A reel of empty carrier tape hangs beside a bench machine on an L-shaped arm. This is the arm's horizontal limb.

Origin: lower front corner, at the machine's end wall; x runs outward, z up.

- At x 0 it meets the end wall. A foot plate, 16 mm thick and 101.5 mm high, joins its rear face there for good and is bolted to the wall.
- At its outer end an upright, 91 mm wide and 15 mm thick, stands on it, centred at x 391.5 with its lower edge at z 114.5. The front faces are flush.
- A full reel weighs 3 kg. It hangs at x 391.5, z 369, 116 mm in front of the front face, and must stay in line with the track.
- The bench is 30 mm below.
- People pass close by, so free edges must not be sharp. Our deburring tumbler takes nothing over 300 mm.
- 150 a year, made in a shop that cuts and mills.

The reel hangs in front of the beam as well as far out, so the beam is twisted as well as bent. Stiffness counts, not strength.

- **Bending.** 30 N × 391.5 mm = 11.7 N·m at the wall. A section 15 × 101.5 mm has about 25,800 mm³, so the stress is 0.46 MPa.
- **Twist.** 30 N × 123.5 mm, to the middle of the plate, is 3.7 N·m. Over the beam's length this tips the reel forward by about 0.17 mm. Stiffness in twist goes roughly with the cube of thickness, so thin plate would lose it quickly.

It is milled from 15 mm 6061 plate, as thick as the upright, so both faces run on. The height matches the foot's 101.5 mm. Under the upright the plate rises to z 114.5, which moves the welded seam clear of the inner corner and its 10 mm radius.

At 437 mm the beam is too long for the tumbler. Its free edges get a milled 3 mm chamfer; those at the wall and the seam stay square. The lower outer corner has a 28 mm radius. Powder coating follows welding.

CAD program (build123d, mm):

```python
"""Supply beam. Origin: lower corner of the front face, at the end wall. Here y runs up (the brief's z), and z toward the front."""

from build123d import *

BASE_X = 368
SUPPLY_X = 759.5
BEAM_T = 15
BEAM_Z = 30
BEAM_H = 101.5
UPRIGHT_W = 91
BEAM_SEAM_Z = 144.5
BEAM_EDGE = 3


def outline(points, plane=Plane.XY):
    """A sketch through the corners; a third number rounds that corner."""
    corners = [p[:2] for p in points]
    turn = sum(a[0] * b[1] - b[0] * a[1] for a, b in zip(corners, corners[1:] + corners[:1]))
    with BuildSketch(plane) as sketch:
        Polygon(*(corners if turn > 0 else corners[::-1]), align=None)
        for x, y, radius in (p for p in points if len(p) == 3):
            fillet(sketch.vertices().sort_by_distance((x, y, 0))[0], radius)
    return sketch.sketch


x0, x1, seam = SUPPLY_X - UPRIGHT_W / 2 - BASE_X, SUPPLY_X + UPRIGHT_W / 2 - BASE_X, BEAM_SEAM_Z - BEAM_Z
with BuildPart() as part:
    extrude(outline([(0, 0), (x1, 0, 28), (x1, seam), (x0, seam), (x0, BEAM_H, 10), (0, BEAM_H)]), -BEAM_T)
    rim = part.edges().filter_by(Axis.Z, reverse=True).filter_by(lambda e: e.center().X > 1 and e.center().Y < seam - 0.1)
    chamfer(rim, BEAM_EDGE)

result = part.part
```
